To balance the upper rod of a whirling arm, about 0.4 kg m is needed about its axle, and it must be possible to trim it by hand on the finished arm. The part rides on a round bar of 16 mm diameter behind the axle, free from 52 to 280 mm, with at least 60 mm of room below the bar's axis at every arm angle. It works indoors, must not creep along the bar as the arm swings, and is made once a year.

About 2 kg at 200 mm gives the moment and leaves room to slide both ways. Steel is the cheap way to get 2 kg into a small space, so I saw a block of S235, 55 x 100 x 50 mm. With its holes it weighs 2.06 kg, and 2.06 x 0.205 = 0.42 kg m.

Only 55 mm of it lies along the bar, so the middle can move from about 80 to 252 mm. The block reaches only 25 mm below the bar's axis, well inside the room given.

A 16.2 mm bore runs through the middle, with a lead-in at one end. The 0.2 mm of play lets the block slide by hand. An M8 thread from the top down to the bore takes a set screw that locks it on the bar. Grey paint keeps rust off.

A hand grips the block's outside edges whenever the arm is trimmed, and left sharp they could cut it. They are all broken by 0.5 mm before the block is painted.

CAD program (OpenSCAD, mm):

```openscad
// Upper weight.

$fn = 96;

LEAD_IN = 0.3;
EDGE_BREAK = 0.5;  // on the outside edges, which a hand grips
ROD_D = 16;
WEIGHT_BORE = ROD_D + 0.2;
WEIGHT = [55, 100, 50];
eps = 0.01;

// A block with all its edges and corners chamfered.
module chamfered_block(size, c) {
    hull() {
        cube(size - [0, 2 * c, 2 * c], center = true);
        cube(size - [2 * c, 0, 2 * c], center = true);
        cube(size - [2 * c, 2 * c, 0], center = true);
    }
}

// A through hole, or one that ends in another hole, down from the origin.
module bored(d, depth) {
    translate([0, 0, -depth - eps])
        cylinder(d = d, h = depth + 2 * eps);
}

// Breaks the mouth of a hole at the origin.
module lead_in(d) {
    translate([0, 0, -LEAD_IN - eps])
        cylinder(r1 = d / 2 - eps, r2 = d / 2 + LEAD_IN + eps, h = LEAD_IN + 2 * eps);
}

// A steel block that slides on a round bar (along x) at each y in rods, and is locked from above.
//
// The origin is the block's middle, not the arm's axle, which lies toward -x.
module weight(rods) {
    difference() {
        chamfered_block(WEIGHT, EDGE_BREAK);
        for (y = rods) {
            translate([-WEIGHT[0] / 2, y, 0])
                rotate([0, -90, 0]) {
                    bored(WEIGHT_BORE, WEIGHT[0]);
                    lead_in(WEIGHT_BORE);
                }
            translate([0, y, WEIGHT[2] / 2])
                bored(8, WEIGHT[2] / 2);
        }
    }
}

weight([0]);
```
